- Carries the arm of a syringe clamp; a spring pulls it down, and the user lifts it and swings it round.
- Datum: underside of the arm.
- Arm: 15 mm thick, with a 6.6 mm hole. A knob with an M5 thread, 8.5 mm deep, must clamp it firmly to the post.
- Guide: an acetal bush, 8.15 mm bore, 48.5 mm long. The post slides 45 mm in it.
- Spring seat: bore 8.15 mm, its underside 98.9 mm below the datum. It is held by a 0.7 mm DIN 6799 clip for a 6 mm groove.
- Room: at its lowest the post may reach 104 mm below the datum.
- Load: up to 18 N, pressing 29.5 mm from the axis.
- Wet with ethanol and spills, no grease.
- 800 a year, two in each pump.

Stainless steel 303 suits a wet, ungreased shaft and turns well. The post is turned from 8 mm bar, then ground to 7.95 mm where it slides, so that it runs smoothly in acetal. The weakest section is the 3.8 mm relief below the thread: if it carried all of 18 × 29.5 N mm, the stress would be about 99 MPa, which 303 stands.

At the datum it steps down to a 6.5 mm neck. The step is the shoulder on which the knob clamps the arm. The neck ends 2 mm below the arm's top, where a 3.8 mm relief lets the M5 thread run out. The knob therefore meets the arm before it meets the neck. Seven millimetres of thread stand above.

The clip's groove is 6 mm across and 0.75 mm wide, just under the spring seat. Three millimetres of full shaft remain below it to back the clip. That makes 102.6 mm below the arm, within the 104 allowed. Both ends are chamfered for assembly.

CAD program (build123d, mm):

```python
"""Clamp post."""

from math import radians, sin
from build123d import *

FOAM_GAP = 1
VEE_Z = 19
VEE_ANGLE = 100
BARREL_D = 22.5
BARREL_Z = VEE_Z + BARREL_D / 2 / sin(radians(VEE_ANGLE / 2))
ARM_Z = BARREL_Z + BARREL_D / 2
ARM_H = 15
POST_D = 8
POST_PLAY = 0.05
NECK_D = 6.6
STUD_L = 7
RELIEF_W, RELIEF_D = 2, 3.8
LIFT = 25
BUSH_TAIL = 22
COLLAR_H = 3
SEAT_FLOOR = 2
SEAT_BOSS = 3
COLLAR_Z = FOAM_GAP - COLLAR_H
SEAT_Z = COLLAR_Z - BUSH_TAIL - LIFT - SEAT_BOSS - SEAT_FLOOR
E_CLIP_D, E_CLIP_T, POST_END = 6, 0.7, 3  # DIN 6799 groove
POST_L = ARM_Z - SEAT_Z + E_CLIP_T + POST_END


def turned(*points):
    """A solid of revolution about z from (radius, z) corners."""
    with BuildPart() as solid:
        with BuildSketch(Plane.XZ):
            Polygon(*points, align=None)
        revolve()
    return solid.part


r, neck, top, groove = (POST_D - POST_PLAY) / 2, (NECK_D - 0.1) / 2, ARM_H + STUD_L, POST_END - POST_L

result = turned((0, -POST_L), (r - 0.5, -POST_L), (r, 0.5 - POST_L), (r, groove), (E_CLIP_D / 2, groove),
              (E_CLIP_D / 2, groove + E_CLIP_T + 0.05), (r, groove + E_CLIP_T + 0.05), (r, 0), (neck, 0),
              (neck, ARM_H - RELIEF_W), (RELIEF_D / 2, ARM_H - RELIEF_W), (RELIEF_D / 2, ARM_H), (2.5, ARM_H),
              (2.5, top - 0.5), (2, top), (0, top))
```
